A gear motor of 200 rpm and 1.1 N m turns a hobby robot's dome by friction, through a wheel that a sprung arm presses with 45 to 90 N into the dome ring's 390 mm bore; the dome needs 200 degrees a second and 3 N m, indoors. Heights are from the motor's mounting face: the 6 mm shaft, with a flat 2.5 mm from its middle that begins at 12 mm, ends at 30 mm, the arm's top is at 10 mm, a fixed ledge under the wheel's outer edge is at 23.7 mm, and the ring's bore runs from 24.7 to 35.7 mm, where the dome sits on it. One wheel is needed a year, and it must always go back on at the same height.

Diameter trades speed for torque. At about 80 mm over its tyres the wheel turns the dome at 200 × 80 / 390 = 41 rpm, about 245 degrees a second, and the motor's torque is worth 1.1 × 390 / 80 = 5.4 N m. Both leave a margin.

The tyres are two standard rubber rings, 74 × 3 mm, stretched into grooves of 75 mm diameter in a 78 mm rim. Two rings share the pressure and are easy to replace.

I turn the wheel from aluminium bar, bore and grooves in one chucking so that the tyres run true. The bore is blind, 17 mm deep, and stops on the shaft's end, so the height can't be set wrong. The 12 mm hub then starts 3 mm above the arm, and the 8.5 mm rim lies between 25 and 33.5 mm: 1.3 mm above the ledge and 2.2 mm under the dome. An M4 set screw in the hub bears on the shaft's flat.

The model, in CadQuery:

```python
"""Dome wheel; z = 0 is the hub's lower end, 13 mm above the motor's mounting face."""

import cadquery as cq

SMALL_EDGE = 0.4
TYRE_BORE, TYRE_CORD, TYRE_GROOVE = 74, 3, 3.15
TYRE_SEAT = TYRE_BORE + 1  # the rings are stretched on
WHEEL_D, WHEEL_W, HUB_D, HUB_L = 78, 8.5, 18, 12
WHEEL_BORE_L = 17  # blind: the wheel stops on the shaft's end, 2 under the dome's seat
TYRE_Z = (HUB_L + 2.3, HUB_L + 6.2)
SET_SCREW, SET_SCREW_Z = 4, 6
SHAFT_D = 6

wheel = (
    cq.Workplane("XY")
    .circle(HUB_D / 2)
    .extrude(HUB_L)
    .faces(">Z")
    .workplane()
    .circle(WHEEL_D / 2)
    .extrude(WHEEL_W)
    .cut(cq.Workplane("XY").circle(SHAFT_D / 2).extrude(WHEEL_BORE_L))
)

for z in TYRE_Z:
    groove = (
        cq.Workplane("XY", origin=(0, 0, z - TYRE_GROOVE / 2))
        .circle(TYRE_SEAT / 2 + TYRE_CORD)
        .circle(TYRE_SEAT / 2)
        .extrude(TYRE_GROOVE)
    )
    wheel = wheel.cut(groove)

wheel = wheel.faces("<Z").edges().chamfer(SMALL_EDGE)

set_screw = (
    cq.Workplane("YZ", origin=(0, 0, SET_SCREW_Z))
    .circle(SET_SCREW / 2)
    .extrude(HUB_D)
)

result = wheel.cut(set_screw)
```
